- Job: the moving iron of a relay magnet. It rocks 3° on the yoke's edge and carries the contact blades.
- Datum: that edge; "front" is toward the core.
- Yoke: a seat 12.2 mm wide between two ears. The ears are 1.4 mm thick, lie just in front of the edge, reach 16.4 mm across and stand 1.5 mm high.
- Core: a pole face 2.0 mm long, centred 10.55 mm in front, reaching 4.1 mm to one side and 3.6 mm to the other, level with the edge when closed.
- Blade carrier, on top: one 1.5 mm rivet 5.5 mm in front, and two 1.3 mm pegs 2.7 mm either side of it.
- Return spring: hook of 0.3 mm wire pulling down with 1.7 N, 3.3 mm behind the edge.
- Room: 9.2 mm each side of the middle, 16 mm in front, 5.2 mm behind.
- 500,000 a year, without annealing.

A flat plate does all of this, so it is pierced and blanked from 1.1 mm DC01 steel, tumbled and nickel plated. With no bend, it can close flat on the pole.

Two notches straddle the yoke's ears. They leave a waist of 11.9 mm in the 12.2 mm seat, 0.15 mm free each side, and are 1.85 mm long for 1.4 mm ears, so the plate can rock without binding. No hinge pin is needed, since the spring keeps it seated.

The body is 15.2 mm wide where the rivet and peg holes cut it, which leaves 10.8 x 1.1 = 11.9 mm² of iron for the flux. In front it tapers to a 7.2 mm nose that ends 1.75 mm past the pole, so the far end is light but the pole stays covered.

At the tail, a neck 1.4 mm wide and 0.8 mm long holds the spring's hook in place.

The model, in FreeCAD:

```python
"""Armature."""

import FreeCAD as App
import Part
from FreeCAD import Vector

YOKE_T = 1.4
SEAT_W = 12.2
NECK_W = 1.4
ARM_T, ARM_W, ARM_NOSE, ARM_TAPER_X, ARM_HEEL, ARM_TAIL, ARM_HOOK_X = 1.1, 15.2, -13.3, -6.8, 1.6, 4.4, 3.3
HINGE_PLAY, NOSE_W, HOOK_TAB_W, NECK_L = 0.15, 7.2, 2.2, 0.8
RIVET_X = -5.5
RIVET_D = 1.5
PEG_D = 1.3
PEG_Z = 2.7
HOLE_PLAY = 0.1  # rivets in their holes


def both_sides(half):
    """Corners (x, y, radius) of an outline that is symmetric about x, from those above it."""
    return [(x, -y, *r) for x, y, *r in half] + half[::-1]


def plate(corners, thickness):
    """A polygonal plate; a third number rounds that corner."""
    points = [Vector(c[0], c[1], 0) for c in corners]
    body = Part.Face(Part.makePolygon(points + points[:1])).extrude(Vector(0, 0, thickness))
    for x, y, *r in corners:
        if r:
            middle = Vector(x, y, thickness / 2)
            edge = min(body.Edges, key=lambda e: e.CenterOfMass.distanceToPoint(middle))
            body = body.makeFillet(r[0], [edge])
    return body


EAR_NOTCH, WAIST = (-YOKE_T - 2 * HINGE_PLAY, HINGE_PLAY), SEAT_W / 2 - HINGE_PLAY
ARM_OUTLINE = both_sides([
    (ARM_NOSE, NOSE_W / 2, 3.0), (ARM_TAPER_X, ARM_W / 2, 1.5),
    (EAR_NOTCH[0], ARM_W / 2, 0.5), (EAR_NOTCH[0], WAIST, 0.2), (EAR_NOTCH[1], WAIST, 0.2), (EAR_NOTCH[1], ARM_W / 2, 0.5),
    (ARM_HEEL, ARM_W / 2, 0.5), (ARM_HOOK_X - NECK_L / 2, NECK_W / 2, 0.2), (ARM_HOOK_X + NECK_L / 2, NECK_W / 2, 0.2),
    (ARM_HOOK_X + NECK_L / 2, HOOK_TAB_W / 2), (ARM_TAIL, HOOK_TAB_W / 2, 0.4)])
ARM_HOLES = [(RIVET_D + HOLE_PLAY, 0), (PEG_D + HOLE_PLAY, PEG_Z), (PEG_D + HOLE_PLAY, -PEG_Z)]

armature = plate(ARM_OUTLINE, ARM_T)
for d, y in ARM_HOLES:
    armature = armature.cut(Part.makeCylinder(d / 2, ARM_T, Vector(RIVET_X, y, 0)))

result = armature
Part.show(result)
```
